The main electrical parts of a battery-driven robot need a tray under its lid, where both batteries are plugged in by hand. Sizes in mm, x and y from the robot's middle.

- It rests on the top edge of an upright plate, from x −198 to −188, with M5 threads at x −193, y −232 and −196.
- It carries two battery sockets (37 x 48 each), a main fuse (100 x 28), a small fuse (32 x 12) and a contactor (40 x 80), all with M4 feet. Each socket has two screws, 19 apart and 6 behind its middle; the main fuse two, 88 apart; the contactor two, 68 apart; the small fuse one, 6 from its end.
- Plugs enter the sockets towards −y and are pulled out by hand. Allow 50 N on any edge.
- Room: x −226 to −53, y −250 to −90, up to 90 high.
- Neighbouring metal must not touch the sides of the parts.
- Everything is reached from above.
- 1,000 a year.

This is a floor with two side walls, so it is a U bent from one sheet: 5052, 5 mm thick, laser cut with all its holes. The thickness gives an M4 thread seven turns, so the parts screw straight into the floor without nuts below.

It is 170 wide, almost the room there is, and 150 long. The sockets stand at the open end that faces the plugs, with the contactor beside them and the fuses behind. The walls, 45 high, stand between the parts and their neighbours. Their inner bend radius is 7, and the contactor's foot is kept just clear of it. A hand pulls the plugs right beside them, and square corners and edges as the laser leaves them could cut it. So the four upper corners have a radius of 5, and all edges round the blank are broken by 0.3 before it is bent.

The floor reaches 134 mm past the plate that carries it. A hand's 50 N at that edge bends it with 6.7 Nm. Both screws sit near one end, so only the 64 mm of floor about them are counted: 6,700 / (64 x 5² / 6) = 25 MPa, far below the 190 or so at which 5052-H32 yields. Prying over the plate's edge, 5 mm from the screws, pulls each M5 with about 670 N, which it holds.

The part in build123d (millimetres):

```python
"""Fuse box."""

from build123d import *

CLEAR = {3: 3.4, 4: 4.5, 5: 5.5, 6: 6.6, 8: 9}  # ISO 273
PLATE_T = 10
BULKHEAD_X = 198
BAY_X = BULKHEAD_X - PLATE_T
BOX_X, BOX_Y, BOX_T, BOX_SCREWS_Y = (-224, -54), (-246, -96), 5, (-232, -196)
SOCKETS = [(-150, -126), (-86, -126)]
FUSE = (-122, -226)
CONTACTOR = (-191, -140)
LOGIC_FUSE = (-110, -196)
CORNER_R, EDGE_BREAK = 5, 0.3  # for the hand that pulls the plugs


def outline(*corners):
    """A closed sketch. A corner is (x, y), (x, y, radius) or (x, y, -chamfer)."""
    with BuildSketch(mode=Mode.PRIVATE) as sketch:
        with BuildLine():
            Polyline(*[c[:2] for c in corners], close=True)
        make_face()
        for x, y, size in (c for c in corners if len(c) > 2 and c[2]):
            (fillet if size > 0 else chamfer)(sketch.vertices().sort_by_distance((x, y, 0))[0], abs(size))
    return sketch.sketch


def folded(path, t, r):
    """The section of a bent sheet that lies to the left of path, with inner radius r."""
    points = [Vector(*p) for p in path]
    normals = [(b - a).normalized().rotate(Axis.Z, 90) for a, b in zip(points, points[1:])]
    right, left = [], []
    for p, before, after in zip(points, normals[:1] + normals, normals + normals[-1:]):
        q, turn = p + (before + after) * (t / (1 + before.dot(after))), before.cross(after).Z
        radii = (0, 0) if abs(turn) < 1e-6 else (r + t, r) if turn > 0 else (r, r + t)
        right.append((p.X, p.Y, radii[0]))
        left.append((q.X, q.Y, radii[1]))
    return outline(*right, *reversed(left))


def pad(sketch, start, end, plane=Plane.XY, mode=Mode.ADD):
    """Extrudes a sketch from start to end along the plane's normal."""
    extrude(plane.offset(start).location * sketch, amount=end - start, dir=plane.z_dir, mode=mode)


def boss(centres, d, start, end, plane=Plane.XY, mode=Mode.ADD):
    with Locations(*[plane.location * Pos(x, y, (start + end) / 2) for x, y in centres]):
        Cylinder(d / 2, abs(end - start), mode=mode)


def holes(centres, d, start, end, plane=Plane.XY):
    boss(centres, d, start, end, plane, Mode.SUBTRACT)


def cut_edges(builder, t):
    """The edges in which a sheet's cut faces meet its two sides."""
    across = lambda e: e.geom_type == GeomType.LINE and abs(e.length - t) < 0.001
    return [e for face in builder.faces() if any(map(across, face.edges())) for e in face.edges() if not across(e)]


MIDDLE = [(0, 0)]
SOCKET_HOLES, FUSE_HOLES, CONTACTOR_HOLES = [(-9.5, -6), (9.5, -6)], [(-44, 0), (44, 0)], [(0, -34), (0, 34)]
BOX_HOLES = [(x + u, y + v) for (x, y), pattern in zip([*SOCKETS, FUSE, CONTACTOR, LOGIC_FUSE], (SOCKET_HOLES, SOCKET_HOLES, FUSE_HOLES, CONTACTOR_HOLES, MIDDLE))
             for u, v in pattern]

with BuildPart() as box:
    pad(folded([(BOX_X[0], 45), (BOX_X[0], 0), (BOX_X[1], 0), (BOX_X[1], 45)], BOX_T, 7), -BOX_Y[1], -BOX_Y[0], Plane.XZ)
    fillet(box.edges().filter_by(Axis.X).group_by(Axis.Z)[-1], CORNER_R)  # the walls' upper corners
    chamfer(cut_edges(box, BOX_T), EDGE_BREAK)
    holes([(-BAY_X - PLATE_T / 2, y) for y in BOX_SCREWS_Y], CLEAR[5], 0, BOX_T)
    holes(BOX_HOLES, 4, 0, BOX_T)

result = box.part
```
